Twelve hundred of these a year close the ends of 35 mm air cylinders at up to 8 bar. Measured inward from the aluminium housing's end face, the opening is 40.8 mm wide for 3 mm, where a 37 × 2 O-ring seals, then has an M40 × 1.5 thread to 11 mm; the piston comes no nearer than 18 mm, the next cylinder's axis is 52 mm away, the housing is 55 mm high, and outside there is room for 15 mm.

Air acts on the full 40.8 mm seal: 1,307 mm² × 0.8 = 1,046 N, an easy load for about 5.7 mm of M40 thread. Aluminium 6061-T6 turned from bar is enough, and anodising protects it.

The 49 mm head leaves 3 mm to the same cap on the next cylinder. Below it a 37.6 mm neck carries the O-ring; the gap to the housing is 1.6 mm, so the 2 mm cord is squeezed by 20%. The shank ends 10.5 mm in, well short of the piston, and is hollowed to 30 mm to save weight.

Outside, the head is a smooth dome 11 mm high. There is little room for a spanner between two heads, so the cap is tightened by a broached 6 mm hexagon socket, 7.5 mm deep. Between the socket's pilot hole and the hollow 3 mm of metal remain.

The model, in CadQuery:

```python
"""End cap. z = 0 is the head's underside, which lies on the housing's end face; z points outward, so depths in the housing are negative."""

import math
import cadquery as cq

EDGE = 0.4
CAP_THREAD = 40
CAP_NECK = 37.6
CAP_D = 49
CAP_H = 11
CAP_DOME_R = 40
CAP_BLEND = 2
CAP_KEY = 6
CAP_KEY_DEEP = 7.5
CAP_NECK_L, CAP_SHANK_L, CAP_HOLLOW_D, CAP_HOLLOW_TOP = 3.8, 10.5, 30, -1


def polar(centre, radius, angle):
    """The (r, z) point at that radius from the centre, at an angle from the z axis."""
    return (centre[0] + radius * math.sin(angle), centre[1] + radius * math.cos(angle))


# The rim runs round the blend onto a dome whose pole is at CAP_H
angle = math.asin((CAP_D / 2 - CAP_BLEND) / (CAP_DOME_R - CAP_BLEND))
dome_centre = (0, CAP_H - CAP_DOME_R)
blend_centre = polar(dome_centre, CAP_DOME_R - CAP_BLEND, angle)

cap = (
    cq.Workplane("XZ")
    .moveTo(0, CAP_HOLLOW_TOP)
    .lineTo(CAP_HOLLOW_D / 2, CAP_HOLLOW_TOP)
    .lineTo(CAP_HOLLOW_D / 2, -CAP_SHANK_L + EDGE)
    .lineTo(CAP_HOLLOW_D / 2 + EDGE, -CAP_SHANK_L)
    .lineTo(CAP_THREAD / 2 - 1, -CAP_SHANK_L)
    .lineTo(CAP_THREAD / 2, -CAP_SHANK_L + 1)
    .lineTo(CAP_THREAD / 2, -CAP_NECK_L)
    .lineTo(CAP_NECK / 2, -CAP_NECK_L)
    .lineTo(CAP_NECK / 2, 0)
    .lineTo(CAP_D / 2, 0)
    .lineTo(CAP_D / 2, blend_centre[1])
    .threePointArc(
        polar(blend_centre, CAP_BLEND, (math.pi / 2 + angle) / 2),
        polar(dome_centre, CAP_DOME_R, angle),
    )
    .threePointArc(polar(dome_centre, CAP_DOME_R, angle / 2), (0, CAP_H))
    .close()
    .revolve(360, (0, 0), (0, 1))
)

key_plane = cq.Workplane("XY", origin=(0, 0, CAP_H))
key_hole = key_plane.circle(CAP_KEY / 2).extrude(-(CAP_KEY_DEEP + 1.5))
key = key_plane.polygon(6, (CAP_KEY + 0.04) / math.cos(math.pi / 6)).extrude(-CAP_KEY_DEEP)

result = cap.cut(key_hole).cut(key)
```
